This crank turns half a turn and back to work a lift: 160 N m rated, 250 N m peak, with 5.7 kN in the push rod. 200 a year.

Distances are from the face of a support plate, toward the gearbox. A fixed 25 mm journal stands out 8.5 mm; its bush is 28 mm outside and 8 mm long. The push rod is 12 mm thick, centred at 16 mm, with 14 mm radius eyes. The gearbox shaft, splined to DIN 5480 W 25 × 1.25 × 18, ends at 23.5 mm and has its shoulder at 48 mm.

The throw is 30 mm, on a 16 mm pin with a 19 mm head. With the lift down, the rod lies folded back across the crank's axis. Seen from the plate, the crank turns clockwise to raise the lift.

Two 12 mm inductive switches sit flush in the plate, 38 mm from the axis. Seen from the plate, the switch is 16° anticlockwise of the throw when down and 28° clockwise when up. Each should see steel only within about 11° of its end. The floor is 46.9 mm below the axis. The heads of the gearbox's four flange screws come within 45 mm of the axis, and reach to 44 mm from the plate.

The folded rod crosses the axis, so no shaft can run through. The crank is therefore a fork, with a splined hub on the gearbox side, a cheek on the fixed journal, and the rod between them.

It is milled from one block of 42CrMo4, 47 mm long, and the spline is broached. The hub is 25 mm thick and the cheek 8 mm. The 14 mm slot gives the rod 1 mm each side. The bridge joining them starts 15 mm from the pin's line, on the side the rod never sweeps, and clears the eye by 1 mm.

By leverage the journal takes 19.5/30.5 = 64% of the rod's force, 3.6 kN, which spares the gearbox bearings. The pin is pressed into 12 mm of the hub, with its head sunk, and reaches into the cheek, so it is held at both ends.

A fan of 44 mm radius round the pin is the switches' flag. Its edges are 27° and 39° from the throw, 11° past each switch. A radial M6 set screw keeps the hub on its spline.

CAD program (build123d, mm):

```python
"""Crank. A fork round the push rod: the outer cheek, from z = 0, runs on the fixed journal, and a bridge on the side that the rod never sweeps joins it to the splined hub.
z = 0 is 1 mm from the support plate's face, +Z points to the gearbox and +X along the throw; angles count clockwise as seen from the plate."""

import math
from build123d import *

LEAD_IN = 0.5
JOURNAL_D = 25
LEVER_Y = 114
SPLINE_MODULE, SPLINE_TEETH, SPLINE_PLAY = 1.25, 18, 0.04  # DIN 5480 W 25 x 1.25 x 18: 37 MPa on the flanks at 160 N m
THROW = 30
CRANK_T = 25
CRANK_HUB = 28
CHEEK_T = 8
CRANK_BRIDGE = 15
FLAG_R = 44
FLAG_EDGES = (-27, 39)
FLAG_ROOT = 9
CRANK_BUSH = 28
LINK_T = 12
LINK_PIN = 16
LINK_GAP = 1
PIN_SEAT = 12
PIN_HEAD = (19, 3)
ROD_Y = LEVER_Y - LINK_GAP - LINK_T
CRANK_Y = ROD_Y - LINK_GAP - CRANK_T
CRANK_L = LEVER_Y + CHEEK_T - CRANK_Y


def sin(degrees):
    return math.sin(math.radians(degrees))


def cos(degrees):
    return math.cos(math.radians(degrees))


def tan(degrees):
    return math.tan(math.radians(degrees))


LOW = (Align.CENTER, Align.CENTER, Align.MIN)


def spline(hub):
    """Corners of the shaft's teeth, or of their ways in the hub; the flanks are straight"""
    tip, mean = JOURNAL_D / 2 - 0.1 * SPLINE_MODULE * (not hub), JOURNAL_D / 2 - 0.55 * SPLINE_MODULE

    def corner(tooth, radius, way):
        half = math.pi * mean / SPLINE_TEETH / 2 + (hub - 1) * SPLINE_PLAY / 2 - (radius - mean) * tan(30)
        angle = 90 + 360 * tooth / SPLINE_TEETH + way * math.degrees(half / radius)
        return radius * cos(angle), radius * sin(angle)
    return [corner(tooth, *at) for tooth in range(SPLINE_TEETH) for at in ((tip - SPLINE_MODULE, -1), (tip, -1), (tip, 1), (tip - SPLINE_MODULE, 1))]


def crank_outline():
    """The fan round the pin is the flag of the lift switches: each sees it within 11 degrees of its dead centre, or 1 of the stroke."""
    with BuildSketch() as outline:
        Polygon((0, 0), *[(2 * FLAG_R * cos(angle), 2 * FLAG_R * sin(angle)) for angle in FLAG_EDGES], align=None)
        Circle(FLAG_R, mode=Mode.INTERSECT)
        fillet(vertices().filter_by(lambda v: v.X > 1), 3)
        Circle(CRANK_HUB)
        fillet(vertices().filter_by(lambda v: abs(v.Y) > 1 and math.hypot(v.X, v.Y) < CRANK_HUB + 1), FLAG_ROOT)
    return outline.sketch


FORK_TO = CRANK_L - CRANK_T

with BuildPart() as crank:
    extrude(crank_outline(), CRANK_L, dir=(0, 0, 1))
    with Locations((0, -CRANK_BRIDGE, CHEEK_T)):
        Box(3 * FLAG_R, 2 * FLAG_R, FORK_TO - CHEEK_T, align=(Align.CENTER, Align.MIN, Align.MIN), mode=Mode.SUBTRACT)
    Cylinder(CRANK_BUSH / 2, CHEEK_T, align=LOW, mode=Mode.SUBTRACT)
    with BuildSketch():
        Polygon(*spline(hub=True), align=None)
    extrude(amount=CRANK_L, mode=Mode.SUBTRACT)
    with Locations((0, 0, CRANK_L)):
        CounterSinkHole(JOURNAL_D / 2 - 2 * SPLINE_MODULE, JOURNAL_D / 2 + LEAD_IN, CRANK_T, 90)
    with Locations((THROW, 0, CRANK_L)):
        CounterBoreHole(LINK_PIN / 2, PIN_HEAD[0] / 2 + 0.5, CRANK_T - PIN_SEAT)
    with Locations(Plane((0, 0, CRANK_L - CRANK_T / 2), z_dir=(0, -1, 0))):
        Cylinder(6 / 2, CRANK_HUB + 1, align=LOW, mode=Mode.SUBTRACT)

result = crank.part
```
